The hub joins a mower's rubber tyre to a steel insert on the drive axle. Datum: the tyre's inner face, z outward, all in mm.
- Tyre: 56 wide, on a rim of 96 radius; it must not creep sideways.
- Insert: z 20 to 34, ends 24 across, with a 32 band from z 22.5 to 31.5 that has twelve flutes. A nut clamps it through a 25 washer, and the hub must stay out of that clamp.
- The axle's housing, 41 across, reaches z 17.5. Its screw heads reach z 3, out to radius 52.
- A cover's lip, 91.9 in radius, enters the rim's outer end.
- Torque 12 N m peak; up to 255 N of weight on one wheel.
- Wet grass and mud.
- 20,000 a year.

Twelve newton metres at the flutes, about 15 mm from the axis, make 800 N, or 67 N on each flute. Over 9 mm of length that is around 5 MPa, which glass-filled PA6 bears. The hub is moulded round the insert, so the flutes fit without play.

Plastic runs from z 20.5 to 33.5 round the insert, 0.5 mm short at each end. The washer is wider than the insert, but touches steel only.

A web 3 mm thick joins boss and rim. Twelve ribs on each side stiffen it against side loads, and a ring at 60 mm radius ties the inner ones. The inner ribs stop at z 9, clear of the screws, and leave a hollow 52 mm across for the housing.

The rim is highest at the web and falls by 1° both ways. That gives the mould its draft, but it doesn't keep the tyre from creeping sideways: so flat a slope turns less than 2% of the rubber's squeeze into side hold. The rim is otherwise smooth, so it must be coated with a rubber-to-polyamide bonding agent before the tyre is moulded on. The bond's load is small: 12 N m at 96 mm is 125 N, and even with 255 N sideways on top, the rim's 33,800 mm² carry under 0.01 MPa on average.

The part in build123d (millimetres):

```python
"""Wheel hub. . The tyre's inner face lies on z = 0. The insert stands 0.5 proud at both ends, so no plastic lies under the nut."""

import math
from build123d import *

DRAFT = 0.7
TYRE_Y = 187
TYRE_W = 56
RIM_R = 96
HUB_Y = 207
HUB_L = 14
HUB_RIBS = 12
HUB_BOSS_R = 19
HUB_WEB_T = 3
HUB_FILLET = 1.2
HUB_INSERT = (24, 32, 2.5)
HUB_FLUTES = 12


def lean(depth, degrees=1.0):
    return abs(depth) * math.tan(math.radians(degrees))


def inward(points, inset):
    """A counter-clockwise outline, moved inward."""
    moved = []
    for before, here, after in zip(points[-1:] + points[:-1], points, points[1:] + points[:1]):
        a, b = [Vector(p[1] - q[1], q[0] - p[0]).normalized() for p, q in ((before, here), (here, after))]
        moved.append(tuple(Vector(here[0], here[1]) + (a + b) * (inset / (1 + a.dot(b))))[:2])
    return moved


def outline(points, radius, inset=0.0):
    with BuildSketch() as shape:
        Polygon(*inward(points, inset), align=None)
        if radius:
            fillet(shape.vertices(), max(radius - inset, 0.6))
    return shape.sketch


def prism(points, radius, z0, z1, inset=0.0, draft=1.0):
    """An outline at z0 that leans inward toward z1 by its draft."""
    with BuildPart() as body:
        if draft:
            loft([Pos(Z=z) * outline(points, radius, inset + lean(z - z0, draft)) for z in (z0, z1)], ruled=True)
        else:
            extrude(Pos(Z=z0) * outline(points, radius, inset), z1 - z0, dir=(0, 0, 1))
    return body.part


def peg(d, z0, z1, draft=0.0, at=(0, 0)):
    """A boss or hole of diameter d at z0 that narrows toward z1; a negative draft widens it."""
    plane = Plane((at[0], at[1], z0), x_dir=(1, 0, 0), z_dir=(0, 0, z1 - z0))
    if draft:
        return Solid.make_cone(d / 2, d / 2 - lean(z1 - z0, draft), abs(z1 - z0), plane)
    return Solid.make_cylinder(d / 2, abs(z1 - z0), plane)


def rib(a, b, tip, root, thickness=1.8, draft=DRAFT):
    """A straight rib from a to b, with its thickness at the tip."""
    side = Vector(a[1] - b[1], b[0] - a[0]).normalized() * (thickness / 2)
    corners = [Vector(*a[:2]) - side, Vector(*b[:2]) - side, Vector(*b[:2]) + side, Vector(*a[:2]) + side]
    return prism([tuple(p)[:2] for p in corners], 0, tip, root, draft=-draft)


def corner(sketch, at):
    return sketch.vertices().sort_by_distance((*at, 0))[0]


def revolved(profile):
    """A profile of (radius, z), turned about Z; a third number rounds that corner."""
    with BuildPart() as body:
        with BuildSketch(Plane.XZ) as cut:
            with BuildLine():
                Polyline(*[p[:2] for p in profile], close=True)
            make_face()
            for *at, radius in (p for p in profile if p[2:]):
                fillet(corner(cut, at), radius)
        revolve(axis=Axis.Z)
    return body.part


def level(edges, z):
    """The edges that lie at one height."""
    return ShapeList(e for e in edges if all(abs((e @ t).Z - z) < 0.001 for t in (0, 0.3, 1)))


def rim_line(radius, width, web):
    """A rim's outer face: it is highest at the web, and falls both ways by the mould's draft."""
    return [(radius - lean(web), 0), (radius, web), (radius - lean(width - web), width)]


def hub_web():
    return HUB_Y + HUB_L - TYRE_Y - 2


def hub_insert_band():
    with BuildSketch() as fluted:
        Circle(HUB_INSERT[1] / 2)
        with PolarLocations(HUB_INSERT[1] / 2, HUB_FLUTES):
            Circle(2.2, mode=Mode.SUBTRACT)
        fillet(fluted.vertices(), 0.6)
    return fluted.sketch


def hub_insert_body():
    d, _, end = HUB_INSERT
    with BuildPart() as body:
        add(peg(d, 0, HUB_L))
        extrude(Pos(Z=end) * hub_insert_band(), HUB_L - 2 * end)
    return body.part


web, low, r = hub_web(), HUB_Y - TYRE_Y, HUB_BOSS_R
outside, inner, outer = rim_line(RIM_R, TYRE_W, web), web - HUB_WEB_T / 2, web + HUB_WEB_T / 2
with BuildPart() as spoke:
    add(rib((r - 1, 0), (RIM_R - 2, 0), 9, web, 2))
    add(peg(52, low + 1, 0, -1), mode=Mode.SUBTRACT)  # room for the axle's housing
with BuildPart() as hub:
    add(revolved([*outside, (RIM_R - 3.6, TYRE_W), (RIM_R - 4, outer), (0, outer), (0, low + 0.5), (r - 0.2, low + 0.5), (r, inner), (RIM_R - 3.6, inner), (RIM_R - 3.2, 0)]))
    add(revolved([(60, web), (60.2, 12), (62.2, 12), (62.4, web)]))
    add([Rot(Z=360 * (k + 0.5) / HUB_RIBS) * piece for k in range(HUB_RIBS) for piece in (spoke.part, rib((24, 0), (RIM_R - 2, 0), web + 11, web, 2))])
    fillet(level(hub.edges(), inner) + level(hub.edges(), outer), HUB_FILLET)
    add(Pos(Z=low) * hub_insert_body(), mode=Mode.SUBTRACT)

result = hub.part
```
